On a small toy drone, each motor sits in an upright sleeve, and this part stops it from climbing out. Heights are in mm from the underside of the sleeve's two lugs.

- The motor is a 7 mm can with its top at 7.3. A nose of 2.5 diameter rises 0.5 above it, round a 1 mm turning shaft.
- The sleeve's mouth is at 2.9, with an outside diameter of 8.7.
- The lugs are opposite each other and 1.4 wide. They reach 5.0 from the axis up to height 0.4, then slope back to the sleeve at 1.5.
- The propeller's hub turns above 8.9.
- Upward load: 0.25 N of thrust in flight, about 2 N in a fall on the craft's top.
- Users take it off to change a worn motor, without tools.
- 800,000 a year.

The lugs already offer an undercut, so the cap snaps over them and needs no screw.

Two stirrups hang from its sides, each with a window 1.8 mm wide for the 1.4 mm lug. The bar below the window catches under the lug with 0.4 mm of overlap. Each stirrup is 0.8 mm thick and springs over about 3.15 mm, so fitting strains it by 1.5 × 0.8 × 0.4 / 3.15² = 4.8%. PP takes that and can be unclipped again. The windows also let the mould form the catches without a slide.

The cap rests on the sleeve's mouth. Its bore is 7.2 mm and its roof lies 0.2 mm above the can, so it acts as a stop and does not press on the motor. A 3 mm hole clears the nose. The rim ends at 8.6, and inside it the top is dished to 8.2, which leaves 0.7 mm below the hub.

CAD program (FreeCAD, mm):

```python
"""Motor cap."""

import FreeCAD as App
import Part
from FreeCAD import Vector

MOTOR_D = 7
MOTOR_TOP = 7.3
MOTOR_NOSE_D = 2.5
ARM_TOP = 2.9
LUG_W = 1.4
CAP_D, CAP_TOP, CAP_RIM_W, CAP_DISH = 9, 8.6, 0.9, 0.4
CAP_BORE, CAP_ROOF = MOTOR_D + 0.2, MOTOR_TOP + 0.2
STIRRUP_R, STIRRUP_T, STIRRUP_W, STIRRUP_TOP, STIRRUP_BAR = 4.6, 0.8, 3.4, 4.4, 1
STIRRUP_GAP, STIRRUP_LEDGE = LUG_W + 0.4, -0.25  # its bar catches under the sleeve's lug


def cap_room():
    return Part.makeCone(CAP_BORE / 2 + 0.05, CAP_BORE / 2, CAP_ROOF - ARM_TOP, Vector(0, 0, ARM_TOP))


def stirrup(x):
    bottom = STIRRUP_LEDGE - STIRRUP_BAR
    body = Part.makeBox(STIRRUP_T, STIRRUP_W, STIRRUP_TOP - bottom, Vector(x, -STIRRUP_W / 2, bottom))
    corners = [
        e for e in body.Edges
        if abs(e.CenterOfMass.z - bottom) < 1e-3 and abs(e.CenterOfMass.y) > STIRRUP_W / 2 - 1e-3
    ]
    body = body.makeFillet(1.2, corners)
    gap = Part.makeBox(STIRRUP_T + 2, STIRRUP_GAP, CAP_TOP, Vector(x - 1, -STIRRUP_GAP / 2, STIRRUP_LEDGE))
    return body.cut(gap)


cap = Part.makeCone(CAP_D / 2, CAP_D / 2 - 0.05, CAP_TOP - ARM_TOP, Vector(0, 0, ARM_TOP))
cap = cap.makeFillet(0.4, [e for e in cap.Edges if abs(e.CenterOfMass.z - CAP_TOP) < 1e-3])

# the top is dished inside a rim
cap = cap.cut(Part.makeCone(
    CAP_D / 2 - CAP_RIM_W - CAP_DISH, CAP_D / 2 - CAP_RIM_W, CAP_DISH, Vector(0, 0, CAP_TOP - CAP_DISH)
))

# shoulders of the stirrups
shoulder_w = (STIRRUP_W - STIRRUP_GAP) / 2
shoulders = [
    Part.makeBox(2 * STIRRUP_R, shoulder_w, STIRRUP_TOP - ARM_TOP, Vector(-STIRRUP_R, y, ARM_TOP))
    for y in (-STIRRUP_W / 2, STIRRUP_GAP / 2)
]
stirrups = [stirrup(x) for x in (STIRRUP_R, -STIRRUP_R - STIRRUP_T)]
cap = cap.multiFuse(shoulders + stirrups).removeSplitter()

cap = cap.makeChamfer(0.6, [
    e for e in cap.Edges
    if abs(e.CenterOfMass.z - STIRRUP_TOP) < 1e-3 and abs(e.CenterOfMass.x) > STIRRUP_R + 0.5
])

cap = cap.cut(cap_room())
cap = cap.cut(Part.makeCylinder(MOTOR_NOSE_D / 2 + 0.25, 2 * CAP_TOP))

result = cap.removeSplitter()
Part.show(result)
```
